- This is the front half of the fairing that fills the gap between a drone's round fuselage and the wing above it.
- Coordinates: x forward, z up from the fuselage's axis, y from the midline.
- Fuselage: 237 mm across. The fairing is fixed to it and gets no support from the wing.
- Wing underside on the midline: z = 129 at x = 0, 122.5 at x = 90, lowest at 121.5 near x = 220, then rising to the nose at x = 311, z = 141. At y = ±105 it is lowest at z = 124.7, and the nose lies at x = 283. The wing flexes, and must not rub.
- The rear half meets it at x = 0.
- Inside, leave free two 16 mm posts at x = 150, y = ±45, and a cable at x = 105, y = 0.
- Loads: air at up to 50 m/s, and rain.
- 40 a year.

The shape is trimmed by a cylinder below and a doubly curved wing above, and only 40 are needed a year. Printing it in PA12 powder gives both edges without a mould or a trimming jig.

It is a hollow wall about 2 mm thick, with a blunt rounded front and room inside for posts and cable. The lower edge follows the fuselage with 0.15 mm for glue. The upper edge stays 1 mm below the wing, so the wing can flex without loading the fairing.

On the flanks the wall meets the round fuselage at a shallow angle. It is cut off at z = 52.5, before it runs out to a feather edge that would chip. A level cut does that only as far forward as x = 200, where it would leave the foot 0.8 mm thick. Ahead of x = 240 the flank curves inward, meets the fuselage above z = 52.5 and would end in a feather edge, of about 16° at first. So from x = 170 the cut climbs round both front corners, through z = 60 at x = 262 and z = 75 at x = 302, and leaves the foot about 1 mm thick. It runs out at about z = 85, where wall and fuselage meet at about 50°. The rear end stops 0.4 mm ahead of x = 0, its share of the gap between the halves.

The model, in build123d:

```python
"""Saddle front."""

import math
from functools import cache
from build123d import *

X = Vector(1, 0, 0)
SIDES = (-1, 1)  # right, left
BOND = 0.15
TUBE_R = 118.5
ROOT_Y = 530
HINGE_Z = 162
ROOT_ROW = (131, 157, 40, 168, 26.5, -123, HINGE_Z)
CENTRE_ROWS = {y: (*row, *ROOT_ROW[5:]) for y, row in {
    0: (311, 141, 90, 170.5, 48), 38: (309, 141, 88, 170.5, 47.5), 75: (303, 141, 84, 170, 46.5), 105: (283, 143, 76, 170, 44.5),
    127: (248, 145, 66, 170, 42.5), 153: (202, 148, 56, 170, 40), 195: (161, 152, 47, 170, 36.5), 255: (143, 155, 42, 170, 33),
    335: (135, 157, 40, 169.5, 30), 430: (132, 157, 40, 168.5, 27.5), ROOT_Y: ROOT_ROW[:5]}.items()}
SADDLE_ROWS = [(36, -172, 334, 111), (68, -171, 331, 105), (100, -170, 326, 101), (133, -169, 304, 97), (166, -168, 262, 96)]  # z, rear, front, half width
SADDLE_WALL, SADDLE_FOOT, SADDLE_JOINT = 2, 52.5, 0.8
FOOT_CLIMB = [(346, 50), (346, 105), (302, 75), (292, 70), (280, 65), (262, 60), (230, 55), (146, 51.5)]  # x, z; it leaves the level foot at x = 170
NOSE_R = 10
SURFACE_CHORD = 55
SHROUD = 7


def rod(at, way, d, length):
    return Solid.make_cylinder(d / 2, length, Plane(Vector(at), z_dir=way))


def block(xs, ys, zs):
    (x0, x1), (y0, y1), (z0, z1) = map(sorted, (xs, ys, zs))
    return Solid.make_box(x1 - x0, y1 - y0, z1 - z0, Plane((x0, y0, z0)))


def cut(*shapes):
    add(list(shapes), mode=Mode.SUBTRACT)


def keep(shape):
    add(shape, mode=Mode.INTERSECT)


def mix(a, b, f):
    return tuple(p + (q - p) * f for p, q in zip(a, b))


def even(rows, count):
    """Rows at even steps along the curve of their first two sizes, on lines that never overshoot the given ones."""
    steps = [math.dist(a[:2], b[:2]) for a, b in zip(rows, rows[1:])]
    rates = [[(q - p) / h for p, q in zip(a, b)] for a, b, h in zip(rows, rows[1:], steps)]
    slopes = [rates[0], *([2 * p * q / (p + q) if p * q > 0 else 0 for p, q in zip(a, b)] for a, b in zip(rates, rates[1:])), rates[-1]]
    laid = []
    for i in range(count):
        s, k = i * sum(steps) / (count - 1), 0
        while k < len(steps) - 1 and s > steps[k]:
            s, k = s - steps[k], k + 1
        t, h = s / steps[k], steps[k]
        laid.append(tuple((1 + 2 * t) * (1 - t) ** 2 * a + t * (1 - t) ** 2 * h * p + t * t * (3 - 2 * t) * b + t * t * (t - 1) * h * q
                          for a, b, p, q in zip(rows[k], rows[k + 1], slopes[k], slopes[k + 1])))
    return laid


def contour(row, side, tail):
    """One side of an aerofoil from its nose aft: to the trailing edge with tail, else to the shroud ahead of the hinge."""
    nose_x, nose_z, crown_x, crown_z, half, hinge_x, hinge_z = row
    crown, hinge = crown_z + side * half, hinge_z + side * NOSE_R
    points = [Vector(crown_x + (nose_x - crown_x) * math.cos(t), nose_z + (crown_z - nose_z) * math.sin(t) ** 2 + side * half * math.sin(t)) for t in (math.radians(10 * i) for i in range(10))]
    end = 1 if tail else 1 - SHROUD / (crown_x - hinge_x)
    points += [Vector(crown_x + (hinge_x - crown_x) * w, crown + (hinge - crown) * w ** 1.8) for w in (end * i / 8 for i in range(1, 9))]
    if tail:
        points += [Vector(mix((hinge_x, hinge), (hinge_x - SURFACE_CHORD, hinge_z + side * 1.3), i / 3)) for i in (1, 2, 3)]
    return points


def inset(points, side, depth, drift=None):
    """The contour moved inward; drift is each point's shift for a millimetre of span, which widens the wall's cut."""
    moved = [points[0] - X * depth * (math.hypot(1, drift[0].X) if drift else 1)]
    for i in range(1, len(points)):
        along = (points[min(i + 1, len(points) - 1)] - points[i - 1]).normalized()
        inward = Vector(-along.Y, along.X) * side
        moved.append(points[i] + inward * depth * (math.hypot(1, drift[i].dot(inward)) if drift else 1))
    return moved


def curve(points):
    return Edge.make_spline(list(points), parameters=list(range(len(points))))


def loop(*runs):
    """A closed wire of curves through runs of points, with straight lines between them."""
    edges = []
    for run, following in zip(runs, runs[1:] + runs[:1]):
        edges += ([curve(run)] if len(run) > 1 else []) + [Edge.make_line(run[-1], following[0])]
    return Wire(edges)


def outline(row, depth=0, tail=False):
    """A whole aerofoil, from its lower rear end round the nose to its upper rear end."""
    lower, upper = (inset(contour(row, side, tail), side, depth) for side in SIDES)
    return lower[:0:-1] + upper


def lift(plane, points):
    return [plane.from_local_coords(p) for p in points]


def foil_body(stations, depth=0, tail=False):
    return Solid.make_loft([loop(lift(plane, outline(row, depth, tail))) for plane, row in stations], len(stations) == 2)


def span_plane(y):
    return Plane.XZ.offset(-y)


CENTRE = [(span_plane(y), row) for y, *row in even([(y, *CENTRE_ROWS[abs(y)]) for y in sorted({s * y for y in CENTRE_ROWS for s in SIDES})], 37)]


def full_round(half_x, half_y, power, angles):
    """Points of a superellipse."""
    return [Vector(half_x * c * k, half_y * s * k) for c, s in ((math.cos(t), math.sin(t)) for t in map(math.radians, angles)) for k in [(abs(c) ** power + abs(s) ** power) ** (-1 / power)]]


def saddle_body(depth):
    return Solid.make_loft([Wire([Edge.make_spline([p + Vector((rear + front) / 2, 0, z) for p in full_round((front - rear) / 2 - depth * 1.2, half - depth, 6, range(-175, 185, 10))],
                                                   periodic=True, parameters=list(range(37)))]) for z, rear, front, half in SADDLE_ROWS])


@cache
def saddle():
    with BuildPart() as fairing:
        add(saddle_body(0))
        cut(Pos(0, 0, 0.2) * saddle_body(SADDLE_WALL))
        cut(rod((-200, 0, 0), X, 2 * (TUBE_R + BOND), 600).rotate(Axis.X, 180))
        cut(Pos(0, 0, -1) * foil_body(CENTRE, 0, True))  # the wing stands on its posts and flexes clear of the fairing
    return min((s for s in fairing.solids() if s.volume > 20000), key=lambda s: s.center().Z)


with BuildPart() as half:  # parted to fit the printer
    add(saddle())
    keep(block((SADDLE_JOINT / 2, 400), (-150, 150), (SADDLE_FOOT, 200)))
    with BuildSketch(Plane.XZ):  # round the front corners the wall would run out to a feather edge above the level foot
        Polygon(*FOOT_CLIMB, align=None)
    extrude(amount=150, both=True, mode=Mode.SUBTRACT)

result = half.part
```
